A fibre-laying head hangs on a robot's tool changer by this one piece. On the changer's face are four M8 threads, ±35 mm up and down and ±48 mm sideways from its centre. The head has two upright side plates with 64 mm between them, which begin 51 mm ahead of that face; each is held by three M5 screws 63 mm ahead of it, at centre height and 90 mm above and below. The head weighs up to 15 kg, with its centre 200 mm ahead of the face, and may be thrown about at 3 g. The robot carries 150 kg, so a few kilograms here don't matter. Binder spray reaches the piece. 1,500 a year.

Two flat faces at right angles to the changer and a flange are quickly milled from a block of 6061-T6, from two sides, with the flanks tapped in a jig.

The flange is 15 mm thick, 210 high and 116 wide. Its four screws lie 16 mm outside the flanks of the body, so a hex key reaches them from the front. The body is 64 mm wide, which sets the distance between the side plates. It runs 60 mm forward from the flange and so backs the plates on both sides of their screws.

At 3 g the head, with its centre 137 mm ahead of the plates' screws, pulls on them with 15 × 29.4 × 0.137 = 60 Nm. The outer screws are 180 mm apart on two plates, so each takes about 170 N when the head is thrown up or down. Thrown sideways, the head pries a plate off its flank about the plate's rear edge, 12 mm behind the screws: at most 15 × 29.4 / 2 × 149 / 12 = 2,740 N on three screws, or about 910 N each. That is still little for an M5, but its head would sink into the plates, which are 6 mm plywood, so put a 15 mm washer under each. I leave the body solid. The piece weighs about 3.1 kg, and pockets would cost milling time for weight that the robot can spare.

The model, in CadQuery:

```python
"""Head block. x points forward and z up; the changer's face lies at x = 125."""

import math
import cadquery as cq

PITCH = {3: 0.5, 4: 0.7, 5: 0.8, 6: 1, 8: 1.25, 10: 1.5, 12: 1.75, 16: 2, 20: 2.5, 24: 3}
CLEAR = {3: 3.4, 4: 4.5, 5: 5.5, 6: 6.6, 8: 9, 10: 11, 12: 13.5, 16: 17.5, 24: 26}

CHANGER_LENGTH = 125
HEAD_HALF = 32
HEAD_BLOCK = (140, 200, 105)
BLOCK_SPOTS = [(188, z) for z in (-90, 0, 90)]


def pilot_hole(d, depth):
    """Diameter and depth of the drill that goes before a tap."""
    return round(d - PITCH[d] + 0.001, 1), depth + 2 * PITCH[d]


def tapped_hole(d, depth):
    """Cutter for a tapped hole that starts at the origin and runs along -y."""
    pilot, pilot_depth = pilot_hole(d, depth)
    tip = pilot_depth + pilot / 2 * math.tan(math.radians(20))
    return (
        cq.Workplane("XY")
        .polyline([
            (0, 0),
            (d / 2, 0),
            (d / 2, -depth),
            (pilot / 2, -depth),
            (pilot / 2, -pilot_depth),
            (0, -tip),
        ])
        .close()
        .revolve(360, (0, 0), (0, 1))
    )


BLOCK_FLANGE = (2 * HEAD_BLOCK[2], 116, 22)

flange = (
    cq.Workplane("YZ", origin=(CHANGER_LENGTH, 0, 0))
    .rect(BLOCK_FLANGE[1], BLOCK_FLANGE[0])
    .extrude(HEAD_BLOCK[0] - CHANGER_LENGTH)
    .edges("|X")
    .fillet(BLOCK_FLANGE[2])
    .faces(">X")
    .workplane(origin=(0, 0, 0))
    .rect(2 * 48, 2 * 35, forConstruction=True)
    .vertices()
    .hole(CLEAR[8])
)

head = (
    cq.Workplane("YZ", origin=(HEAD_BLOCK[0], 0, 0))
    .rect(2 * HEAD_HALF, 2 * HEAD_BLOCK[2])
    .extrude(HEAD_BLOCK[1] - HEAD_BLOCK[0])
    .edges("|X")
    .fillet(2)
)

block = flange.union(head)

side_hole = tapped_hole(5, 13)
for x, z in BLOCK_SPOTS:
    cutter = side_hole.translate((x, HEAD_HALF, z))
    block = block.cut(cutter).cut(cutter.mirror("XZ"))

result = block
```
